Design the foot of a small pedestal that holds an aiming laser on a robot's deck.

The datum is the pedestal's axis. Four legs, 12.7 mm square, stand on the foot with their centres 32.65 mm from the axis in both directions. The deck is 1.52 mm sheet. It has four 4.5 mm holes, each 35 mm from the axis, at the middles of the four sides. There is room under the deck for screw heads but no access from above once the pedestal stands. The laser's lead comes up through the deck on the axis, in a rubber grommet 14 mm across.

Someone will lean on the laser: allow 50 N sideways, 220 mm above the deck. Two a year, indoors.

Screws can only come from below, so the foot itself must hold the threads. I use 4.76 mm 5052 plate. An M4 x 6 screw through the deck engages 4.5 mm of it, about six turns. The 50 N push makes 11 N m, and the most loaded screw then pulls with about 87 N, which such a thread holds easily.

The plate is 86 mm square, which leaves 4 mm outside the legs for weld. A 52.6 mm window with 8 mm corner radii clears grommet and lead, and its edges line up with the legs' inner faces. The screws sit midway along the frame that remains, 8 mm from the outer edge and 8.7 mm from the window.

The outline is cut by laser and tumbled. The four holes are drilled and tapped in a jig after the legs are welded on, so that weld distortion doesn't shift them.

The model, in CadQuery:

```python
"""Pedestal base."""

import cadquery as cq

TUBE = 12.7
THICK_PLATE = 4.76
PEDESTAL_W = 78
PEDESTAL_BASE = 86
PEDESTAL_SCREW = 35


def make_pedestal_base():
    window = (
        cq.Workplane("XY")
        .rect(PEDESTAL_W - 2 * TUBE, PEDESTAL_W - 2 * TUBE)
        .extrude(THICK_PLATE)
        .edges("|Z")
        .fillet(8)
    )
    return (
        cq.Workplane("XY")
        .rect(PEDESTAL_BASE, PEDESTAL_BASE)
        .extrude(THICK_PLATE)
        .edges("|Z")
        .fillet(2)
        .cut(window)
        .cut(
            cq.Workplane("XY")
            .polarArray(PEDESTAL_SCREW, 0, 360, 4)
            .circle(4 / 2)  # tapped M4
            .extrude(THICK_PLATE)
        )
    )


result = make_pedestal_base()
```
